A costume gauntlet carries its battery and supply board on a flat deck on top of the forearm. This cover hides and guards them. 150 a year.

Datum: on the deck, midway between two posts; plus is towards the elbow.
- Posts: 9 mm to each side, 3.2 mm high, with sockets 6.2 wide and 1.2 deep. A 2.2 mm thread-forming screw rises through each to 8.7 mm above the deck.
- Deck grooves: +46.2 to +52.8, 20.6 to 22.8 off centre, 1.7 deep.
- Board: 38 wide, −37.5 to −4.5. Battery: 30 wide, 10 high, from +4.8 and out at the rear, with leads beside it.
- A loop of battery lead reaches −65, 7 high.
- Switch and charge jack are reached from the side away from the thumb, −28 to −5.
- A rest, 5.6 high, at −46.5 to −42.5 flexes with the wrist and must not lift the cover.
- A rim stands at +58.5.
- Knock: 30 N on the front end.

The cover must reach far ahead of its two posts and still take a knock. I print it in PLA, which is stiff and keeps a 123 mm top flat. The top slopes 2.6° along the arm, so the piece is drawn with the top level and prints it as one smooth layer.

Walls are 1.6 mm and the roof 2 mm. Two 5.6 mm bosses drop into the sockets and take the screws. A tongue under each wall, 1.4 mm deep, enters the deck's grooves and keeps the rear from spreading.

At the board's front edge the cover narrows to a tongue 20 mm wide. A rib under it, 6 wide and 3.8 deep, stays at least 0.8 mm above the rest, so that slight flexing with the wrist doesn't lift it. Under 30 N it lands there: 30 N x 22 mm on about 43 mm³ is 15 MPa, along the layers.

A notch 23.5 mm long and 11.2 mm high opens the far wall for switch and jack. Raised triangles, 0.7 mm high, decorate the top.

The part in build123d (millimetres):

```python
"""Long cover: x towards the thumb, y towards the elbow, z up. Until the final turn levels the top, the brief's datum lies at (0, 81.5, 48.4)."""

from math import cos, radians, sin, tan
from build123d import *

SIDES = (1, -1)
WALL = 2.4
LEAD_IN = 0.5
SCREW_PILOT = 1.75
LONG_SCREW = 9.5
SPOT_FACING = 0.4
ARM_R = 46
DECK = ARM_R + WALL
STANDOFF_TOP = DECK + 3.2
DECK_SCREW_SEAT = DECK - SPOT_FACING
COVER_SCREWS = [(s * 9, 81.5) for s in SIDES]
COVER_KEY = (128, 134, 1.4)  # a tongue under each wall of the long cover: front, rear, depth
BOSS_SOCKET = 1.2
COVER_WALL, ROOF = 1.6, 2
NOSE, NOSE_HALF, NOSE_ROOT, SHOULDER, LONG_END = 15, 10, 39, 46, 138
LONG_TOP_HALF, LONG_FOOT_HALF, LONG_NOSE_TOP, LONG_RISE = 18.5, 22.5, 59.7, 2.6
LONG_PATTERN = (8, 63, 8.7, 3, 12, 9)  # count, first y, pitch, inner x, outer x, base
RELIEF, BOSS_D = 0.7, 5.6
NOSE_CLEFT = (1.6, 2)  # half width, depth
NOSE_RIB = (3, 3.8, 72)  # half width, depth, rear end
SWITCH_NOTCH = (53, 76.5, 11.2)  # front, rear, height
CUT, ON_BASE = Mode.SUBTRACT, (Align.CENTER, Align.CENTER, Align.MIN)


def block(x0, x1, y0, y1, z0, z1, mode=Mode.ADD):
    with Locations(((x0 + x1) / 2, (y0 + y1) / 2, (z0 + z1) / 2)):
        Box(abs(x1 - x0), abs(y1 - y0), abs(z1 - z0), mode=mode)


def rod(d, start, end, mode=Mode.ADD):
    way = Vector(end) - Vector(start)
    with Locations(Plane((Vector(start) + Vector(end)) / 2, z_dir=way)):
        Cylinder(d / 2, way.length, mode=mode)


def post(d, at, z0, z1, mode=Mode.ADD):
    rod(d, (*at, z0), (*at, z1), mode)


def bore(d, mouth, end):
    """A hole with a lead-in at its mouth."""
    rod(d, mouth, end, CUT)
    with Locations(Plane(mouth, z_dir=Vector(end) - Vector(mouth))):
        Cone(d / 2 + LEAD_IN, d / 2, LEAD_IN, align=ON_BASE, mode=CUT)


def cover_boss(at, foot, top, tip):
    """It stands in the socket of its post, and takes a screw from below."""
    post(BOSS_D, at, foot + LEAD_IN, top)
    with Locations((*at, foot)):
        Cone(BOSS_D / 2 - LEAD_IN, BOSS_D / 2, LEAD_IN, align=ON_BASE)
    bore(SCREW_PILOT, (*at, foot), (*at, tip + 0.8))


def across(y):
    """The plane across the arm at y; sketches on it are drawn in x and z."""
    return Plane.XZ.offset(-y)


def outline(plane, points, radius=0):
    with BuildSketch(plane) as sketch:
        Polygon(*points, align=None)
        if radius:
            fillet(sketch.vertices(), radius)
    return sketch.sketch


def both_sides(points):
    """A whole outline from its half at +x."""
    return [*points, *((-x, y) for x, y in reversed(points))]


def long_top(y):
    return LONG_NOSE_TOP + (y - NOSE) * tan(radians(LONG_RISE))


def triangles(plane, count, first, pitch, inner, outer, base, turned=0):
    with BuildSketch(plane) as sketch:
        for side in SIDES:
            for k in range(count):
                tip, foot = (inner, outer) if (k + turned) % 2 == 0 else (outer, inner)
                y = first + k * pitch
                Polygon(*[(side * tip, y), (side * foot, y - base / 2), (side * foot, y + base / 2)][::1 if side * (foot - tip) > 0 else -1], align=None)
    return sketch.sketch


with BuildPart() as cover:
    def section(y, wall, roof, foot):
        top = long_top(y) - roof
        return outline(across(y), both_sides([(LONG_FOOT_HALF - wall, foot), (LONG_TOP_HALF + 0.6 - wall, top - 1.4), (LONG_TOP_HALF - 1 - wall, top)]))

    loft([section(y, 0, 0, DECK) for y in (NOSE, LONG_END)])
    loft([section(y, COVER_WALL, ROOF, DECK) for y in (NOSE, LONG_END)], mode=CUT)
    for side in SIDES:
        notch = [(NOSE_HALF - 1.5, NOSE), (NOSE_HALF, NOSE + 1.5), (NOSE_HALF, NOSE_ROOT), (LONG_TOP_HALF, SHOULDER), (30, SHOULDER), (30, NOSE)]
        extrude(outline(Plane.XY.offset(DECK), [(side * x, y) for x, y in notch]), amount=20, dir=(0, 0, 1), mode=CUT)
    front, rear, height = SWITCH_NOTCH
    with BuildSketch(Plane.YZ.offset(-LONG_FOOT_HALF)):
        with Locations(((front + rear) / 2, DECK)):
            RectangleRounded(rear - front, 2 * height, 2)
    extrude(amount=LONG_FOOT_HALF - LONG_TOP_HALF + 1.6, mode=CUT)
    front, rear, depth = COVER_KEY
    key = [(0, 0), (0, LEAD_IN - depth), (-0.3, -depth), (0.3 - COVER_WALL, -depth), (-COVER_WALL, LEAD_IN - depth), (-COVER_WALL, 0)]
    for side in SIDES:
        extrude(outline(across(front), [(side * (LONG_FOOT_HALF + x), DECK + z) for x, z in key]), amount=rear - front, dir=(0, 1, 0))
    half, depth = NOSE_CLEFT
    extrude(outline(Plane.XY.offset(DECK), [(-half, NOSE), (half, NOSE), (0, NOSE + depth)]), amount=20, dir=(0, 0, 1), mode=CUT)
    half, depth, end = NOSE_RIB
    rib = [(NOSE + 3, long_top(NOSE + 3) - 1), (NOSE_ROOT - 8, long_top(NOSE_ROOT - 8) - ROOF - depth), (SHOULDER + 6, long_top(SHOULDER + 6) - ROOF - depth), (end, long_top(end) - 1)]
    extrude(outline(Plane.YZ, rib), amount=half, both=True)
    top = Plane((0, 0, long_top(0)), x_dir=(1, 0, 0), z_dir=(0, -sin(radians(LONG_RISE)), cos(radians(LONG_RISE))))
    extrude(triangles(top.offset(-0.5), *LONG_PATTERN), amount=RELIEF + 0.5)
    with Locations(top):
        block(-1.1, 1.1, NOSE + 2, LONG_END + 1, -0.6, 1, CUT)
    for at in COVER_SCREWS:
        cover_boss(at, STANDOFF_TOP - BOSS_SOCKET, long_top(at[1]) - 1, DECK_SCREW_SEAT + LONG_SCREW)
    # In its own frame the top lies level, so that it prints as one smooth layer
    add(cover.part.rotate(Axis.X, -LONG_RISE), mode=Mode.REPLACE)

result = cover.part
```
